This skin closes the top of a drone's left outer wing, from 1,050 to 2,933 mm off the centre line, over metal ribs and a rigid foam core that backs nearly all of it, except over two servo bays of 96 x 130 mm. In chordwise millimetres from one datum, the leading edge runs straight from 68 at the inner end to 244 at the tip, a control surface with a nose of 12 mm radius turns about an axis at 470, and the upper surface rises 49 mm above the chord line at the inner end and 29 at the tip. Air pulls on it with about 2 kPa at 3.8 g, it works from -5 to 40 °C while the ribs can slide 4 mm along an aluminium spar, a matching skin meets it along the chord line at the nose, and 60 are wanted a year at low tooling cost.

With foam and ribs behind it the skin need not be stiff by itself; it must be smooth, tough and light. Polycarbonate sheet 1 mm thick does that. Each further millimetre would add about 0.7 kg.

Thermoforming over a single tool suits 60 a year. The skin ends at the chord plane, where the nose stands square to it, so the sheet has no undercut and lifts straight off. The bottom skin meets it there.

Polycarbonate grows more than the spar: 42e-6 x 1,882 mm x 45 K = 3.6 mm, within what the sliding ribs allow.

The inner end stops 0.5 mm short of the joint. The rear edge stops at 462, 8 mm ahead of the hinge axis, where it overhangs the control surface's round nose and keeps the gap small. The top has no openings.

The part in build123d (millimetres):

```python
"""Left outer top skin."""

from collections import namedtuple
from build123d import *

BOND = 0.08
FOIL_WALL = 1
RIB_T = 3.04
ROOT_X, JOINT_X, TIP_X, SEAM = 315, 1050, 2933, 0.5
Foil = namedtuple("Foil", "x lead trail nose_up crest_up nose_down crest_down hinge_h")
FOILS = (Foil(ROOT_X, 0, 582, 48, 85, 30, 35, 6), Foil(JOINT_X, 68, 552, 41, 72, 26, 29, 6), Foil(TIP_X, 244, 552, 22, 36, 14, 15, 6))
FLAP_CHORD, FLAP_NOSE, FLAP_EDGE, FLAP_LENGTH, FLAP_GAP, COVE = 82, 12, FOIL_WALL, 810, 1.5, 8  # one profile for ailerons and ruddervators
HINGE_C = FOILS[1].trail - FLAP_CHORD
HINGE_RIB_X = tuple(TIP_X - RIB_T - k * (FLAP_LENGTH + 2 * FLAP_GAP + RIB_T) for k in (2, 1, 0))
FLAP_MIDDLE = RIB_T / 2 + FLAP_GAP + FLAP_LENGTH / 2  # from a hinge rib to the servo's rib, which carries the middle hinge
SERVO_RIB_X = tuple(x + FLAP_MIDDLE for x in HINGE_RIB_X[:2])
PUSHROD = 85
SERVO_OFFSET = 10.1
BAY_U = 31
BAY_FRAME = (60, 104)
BAY_HOLE, BAY_HOLES = 50, (-20, 0, 20)  # three bores make its opening, as an outer skin is longer than the router


def bezier(points, t):
    while len(points) > 1:
        points = [a + (b - a) * t for a, b in zip(points, points[1:])]
    return points[0]


def spline(points):
    return Edge.make_spline([Vector(p) for p in points], parameters=list(range(len(points))))


def closed(curves, *corners):
    """A wire of splines through each list of points in turn, joined and closed by lines over the corners."""
    edges, way = [spline(c) for c in curves], []
    for a, b in zip(curves, curves[1:]):
        way += [(a[-1], b[0])]
    back = [curves[-1][-1], *corners, curves[0][0]]
    way += list(zip(back, back[1:]))
    return Wire(edges + [Edge.make_line(p, q) for p, q in way if (Vector(p) - Vector(q)).length > 1e-6])


def evenly(first, last, count):
    return tuple(first + (last - first) * k / count for k in range(count + 1))


def slab(x, y, z):
    """The box between these pairs of coordinates."""
    return Solid.make_box(*(abs(b - a) for a, b in (x, y, z)), Plane(tuple(min(pair) for pair in (x, y, z))))


def rod(start, way, d, length):
    """A cylinder from start along way: a drill's hole, or a boss."""
    return Solid.make_cylinder(d / 2, length, Plane(start, z_dir=way))


def drill(holes):
    """Takes holes (start, way, diameter, depth) out of the part in hand."""
    add([rod(*hole[:4]) for hole in holes], mode=Mode.SUBTRACT)


def foil_at(x):
    a, b = FOILS[:2] if x <= JOINT_X else FOILS[1:]
    return Foil(*(u + (v - u) * (x - a.x) / (b.x - a.x) for u, v in zip(a, b)))


def foil_point(foil, up, t, depth=0.0):
    """c + h j on the upper (1) or lower (-1) surface, at depth under it; t is 0 at the nose and 1 at the hinge, past which the surface runs straight."""
    nose, crest = (foil.nose_up, foil.crest_up) if up > 0 else (foil.nose_down, foil.crest_down)
    run, end = foil.trail - FLAP_CHORD - foil.lead, FLAP_NOSE + up * foil.hinge_h
    slope = (end - FLAP_EDGE) / FLAP_CHORD
    frame = [0j, nose * 1j, complex(0.3 * run, crest), complex(0.7 * run, end + 0.3 * run * slope), complex(run, end)]
    way = 4 * bezier([b - a for a, b in zip(frame, frame[1:])], min(t, 1))
    p = bezier(frame, min(t, 1)) + way * max(t - 1, 0) - 1j * depth * way / abs(way)
    return complex(foil.lead + p.real, up * p.imag)


def foil_reach(foil, up, c, depth=0.0):
    """The t at which the surface reaches c."""
    low, high = 0, 1.6
    for _ in range(40):
        t = (low + high) / 2
        low, high = (t, high) if foil_point(foil, up, t, depth).real < c else (low, t)
    return t


def foil_height(foil, up, c, depth=0.0):
    return foil_point(foil, up, foil_reach(foil, up, c, depth), depth).imag


def foil_curve(foil, up, last_c, depth, first=0.0):
    return [foil_point(foil, up, t, depth) for t in evenly(first, foil_reach(foil, up, last_c, depth), 24)]


def foil_lid(ends, up, past, depth, skirt):
    """The solid at depth under one surface of a straight-tapered panel. ends: (x, foil) twice; it runs on by past beyond the trailing edge."""
    sections = []
    for x, foil in ends:
        curve = [(x, p.real, p.imag) for p in foil_curve(foil, up, foil.trail + past, depth, -0.015)]
        sections.append(closed([curve], (x, curve[-1][1] + 1, -up * skirt), (x, curve[0][1] - 1, -up * skirt)))
    return Solid.make_loft(sections, ruled=True)


def foil_shell(ends, up, over):
    """One skin of a panel as it is formed, before it is trimmed; over: how much further its tool runs at each end."""
    return foil_lid(ends(over), up, 4, 0, 10) - foil_lid(ends(over + 2), up, 8, FOIL_WALL, 12)


def outer_ends(side):
    return lambda over: [(side * x, Foil(*(u + (v - u) * (x - JOINT_X) / (TIP_X - JOINT_X) for u, v in zip(*FOILS[1:])))) for x in (JOINT_X - over, TIP_X + over)]


def half_space(up, x, c):
    return slab(x, c, (up * BOND, up * 100))


def servo_bay(foil, x, hinge, up):
    """The outer face of the frame under a servo, with y aft and z into the panel"""
    ends = (hinge - PUSHROD - SERVO_OFFSET + end * BAY_FRAME[1] / 2 for end in (-1, 1))
    front, rear = (Vector(x, c, foil_height(foil, up, c, FOIL_WALL + BOND / 4)) for c in ends)
    return Plane((front + rear) / 2, (-up, 0, 0), Vector(-up, 0, 0).cross(rear - front))


def wing_bays(side):
    return [servo_bay(foil_at(x + RIB_T + BAY_U + BAY_FRAME[0] / 2), side * (x + RIB_T + BAY_U), HINGE_C, -1) for x in SERVO_RIB_X]


def bay_holes(bays, up=-1):
    return [(bay.from_local_coords((0, y, 0)) + Vector(0, 0, 5 * up), (0, 0, -up), BAY_HOLE, 10) for bay in bays for y in BAY_HOLES]


side = 1
up = 1

with BuildPart() as skin:
    add(foil_shell(outer_ends(side), up, 10))
    add(half_space(up, (side * (JOINT_X + SEAM), side * (TIP_X - BOND)), (-20, HINGE_C - COVE)), mode=Mode.INTERSECT)
    if up < 0:
        drill(bay_holes(wing_bays(side)))

result = skin.part
```
